On the front of a circuit breaker, an upright flat bar carries the housing for the operating handle. This bracket holds the bar's upper end to a steel shelf.

- Shelf: two 6.6 mm holes, 20 mm apart and 20 mm behind the front edge. Their M6 bolts also hold the handle's rear bearing under the shelf.
- Bar: 30 mm wide, its rear face level with the shelf's front edge. It has a 6.6 mm hole midway between the bolts, 83 mm above the shelf.
- Loads at that hole when the breaker is closed by hand: 260 N sideways, and up to 510 N upward.
- Room: 200 mm wide, between relays and a switch.
- The housing must not sway visibly under the hand.
- Needed: 600 a year, for indoor use.

The bar needs an upright face and the shelf a flat foot, so a single fold does it. The bracket is laser-cut from 4 mm mild steel S235, bent to an L and painted. The upright is 93 mm high and the foot 36 mm deep.

It is 100 mm wide, far wider than the bar, because the bolts are only 20 mm apart. A sideways push of 260 N at 83 mm gives 21.6 N m, which tries to tip the bracket over the end of its foot. With that end 50 mm from the middle, the bolts hold it with about 220 N each.

An upward pull bends the foot between upright and bolts: 510 N x 20 mm = 10.2 N m. Across the bolt holes (100 - 13.2) x 4² / 6 = 231 mm³ remain, so the stress is 44 MPa.

The upper corners are cut off by 6 mm.

CAD program (build123d, mm):

```python
"""Escutcheon bracket."""

import math
from build123d import *

CUT = Mode.SUBTRACT


def polar(centre, radius, angle):
    return centre[0] + radius * math.cos(math.radians(angle)), centre[1] + radius * math.sin(math.radians(angle))


def heading(a, b):
    return math.degrees(math.atan2(b[1] - a[1], b[0] - a[0]))


def pair(u, v):
    return [(-u, v), (u, v)]


CLEAR = {3: 3.4, 4: 4.5, 5: 5.5, 6: 6.6, 8: 9, 10: 11}  # ISO 273 medium
UPPER = 366
SPINE_BOLTS = (106, 449)
BRACKET_W = 100
BRACKET_T = 4
BRACKET_TOP = 459
BEARING_SCREW = (10, 20)


def outline(corners, mode=Mode.ADD):
    """A closed outline through corners (u, v) or (u, v, radius)."""
    turns = []
    for before, corner, after in zip([corners[-1], *corners], corners, [*corners[1:], corners[0]]):
        p, radius = Vector(corner[:2]), corner[2] if len(corner) > 2 else 0
        if radius:
            a, b = (Vector(before[:2]) - p).normalized(), (Vector(after[:2]) - p).normalized()
            half = math.acos(a.dot(b)) / 2
            turns.append((p + a * radius / math.tan(half), p + (a + b).normalized() * (radius / math.sin(half) - radius), p + b * radius / math.tan(half)))
        else:
            turns.append((p,))
    closed(turns, mode)


def closed(turns, mode):
    edges = []
    for turn, following in zip(turns, [*turns[1:], turns[0]]):
        if len(turn) == 3:
            edges.append(Edge.make_three_point_arc(*turn))
        if (turn[-1] - following[0]).length > 1e-6:
            edges.append(Edge.make_line(turn[-1], following[0]))
    face = Face(Wire(edges))
    add(face if face.normal_at().Z > 0 else -face, mode=mode)


def strip(path, thickness, radius):
    """The section of bent sheet: one face follows path, and the metal lies to its left."""
    ways = [heading(a, b) for a, b in zip(path, path[1:])]
    near, far = [], []
    for point, before, after in zip(path, [ways[0], *ways], [*ways, ways[-1]]):
        bend = (after - before + 180) % 360 - 180
        near.append((*point, bool(bend) * (radius + thickness * (bend > 0))))
        far.append((*polar(point, thickness / math.cos(math.radians(bend / 2)), before + bend / 2 + 90), bool(bend) * (radius + thickness * (bend < 0))))
    outline(near + far[::-1])


def boss(axis, places, d, start, end, mode=Mode.ADD):
    """Cylinders along axis, from start to end, at places in the other two coordinates."""
    mid = (start + end) / 2
    with Locations(*[{"x": (mid, u, v), "y": (u, mid, v), "z": (u, v, mid)}[axis] for u, v in places]):
        Cylinder(d / 2, abs(end - start), rotation={"x": (0, 90, 0), "y": (90, 0, 0), "z": (0, 0, 0)}[axis], mode=mode)


def drill(axis, places, d, start=-800, end=800):
    boss(axis, places, d, start, end, CUT)


top = BRACKET_TOP - UPPER
with BuildPart() as bracket:
    with BuildSketch(Plane.YZ):
        strip([(0, top), (0, 0), (36, 0)], BRACKET_T, BRACKET_T)
    extrude(amount=BRACKET_W / 2, both=True)
    chamfer(bracket.edges().filter_by(Axis.Y).group_by(Axis.Z)[-1], 6)
    drill("y", [(0, SPINE_BOLTS[1] - UPPER)], CLEAR[6])
    drill("z", pair(*BEARING_SCREW), CLEAR[6])

result = bracket.part
```
